- Clamps a cap plate down onto the root of a shear's hold-down beam. Dowels between the two take all sideways force.
- From the plate's top face downward: plate 23 mm thick with a 17.5 hole, then an M16 thread in ductile iron, 31 deep.
- The beam's root is 38 thick, with the thread in its middle. The sheet clamp pushes the beam up with 1.5 kN, 505 along it from the screw, and so tries to tilt the joint open. The plate reaches 59 from the screw that way.
- Room on the plate: 30 round the screw's axis.
- It sits on top of the machine, where sleeves, gloves and sheets brush past.
- The hold-down comes off now and then when blades are serviced, with ordinary hexagon keys.
- Quantity: 300 a year.

At worst the beam tilts about the plate's edge, 59 from the screw: 1.5 x (505 - 59) / 59 = 11.3 kN. In the M16 core that is 11 300 / 144 = 78 MPa, so plain C45 is strong enough and the thread in the beam settles the size.

The head is the reason to make this screw. It is a smooth dome, 42 across and 12 high, with nothing for a sleeve to catch on. It bears on 1140 mm² of the plate round the 17.5 hole, so it needs no washer.

Under the head it is 50 long. Less the 23 of plate, 27 enter the beam, and the end stays 4 short of the full thread's depth. The last 35 are threaded, so thread begins 8 above the joint and the plate is always drawn down.

A 10 mm hexagon is broached 6 deep over a slightly deeper pilot hole, which leaves 5 of head beneath. The screw is turned from bar and blackened.

The part in build123d (millimetres):

```python
"""Beam screw."""

from build123d import *

DOME_D, DOME_H = 42, 12
BEAM_SCREW_L = 50
DOME_KEY = 10
DOME_KEY_DEEP = 6
DOME_PILOT_D, DOME_PILOT_DEEP = DOME_KEY + 0.2, DOME_KEY_DEEP + 1
BELOW = (Align.CENTER, Align.CENTER, Align.MAX)


def drill(places, d, depth):
    with Locations(*places):
        Cylinder(d / 2, depth, align=BELOW, mode=Mode.SUBTRACT)


def round_corners(sketch, corners):
    """Fillets the sketch at each corner (x, y, radius)."""
    for x, y, radius in corners:
        fillet(sketch.vertices().sort_by_distance((x, y, 0))[0], radius)


def outline(plane, *corners):
    """A polygon on the plane; a corner (x, y, radius) is rounded."""
    points = [corner[:2] for corner in corners]
    if sum(a[0] * b[1] - a[1] * b[0] for a, b in zip(points, points[1:] + points[:1])) < 0:
        points.reverse()
    with BuildSketch(plane) as sketch:
        Polygon(*points, align=None)
        round_corners(sketch, [corner for corner in corners if len(corner) == 3])
    return sketch.sketch


def beam_screw_section():
    return outline(Plane.XZ, (0, -BEAM_SCREW_L), (6.5, -BEAM_SCREW_L), (8, 1.5 - BEAM_SCREW_L), (8, 0, 0.6), (DOME_D / 2, 0), (DOME_D / 2, DOME_H - 4, 6),
                   (10, DOME_H, 20), (0, DOME_H))


def socket(top, across, depth):
    with BuildSketch(Plane.XY.offset(top)) as hexagon:
        RegularPolygon(across / 2, 6, major_radius=False)
    extrude(hexagon.sketch, amount=-depth, mode=Mode.SUBTRACT)


with BuildPart() as screw:
    revolve(beam_screw_section())
    # The socket and its pilot hole
    socket(DOME_H, DOME_KEY, DOME_KEY_DEEP)
    drill([Pos(0, 0, DOME_H)], DOME_PILOT_D, DOME_PILOT_DEEP)

result = screw.part
```
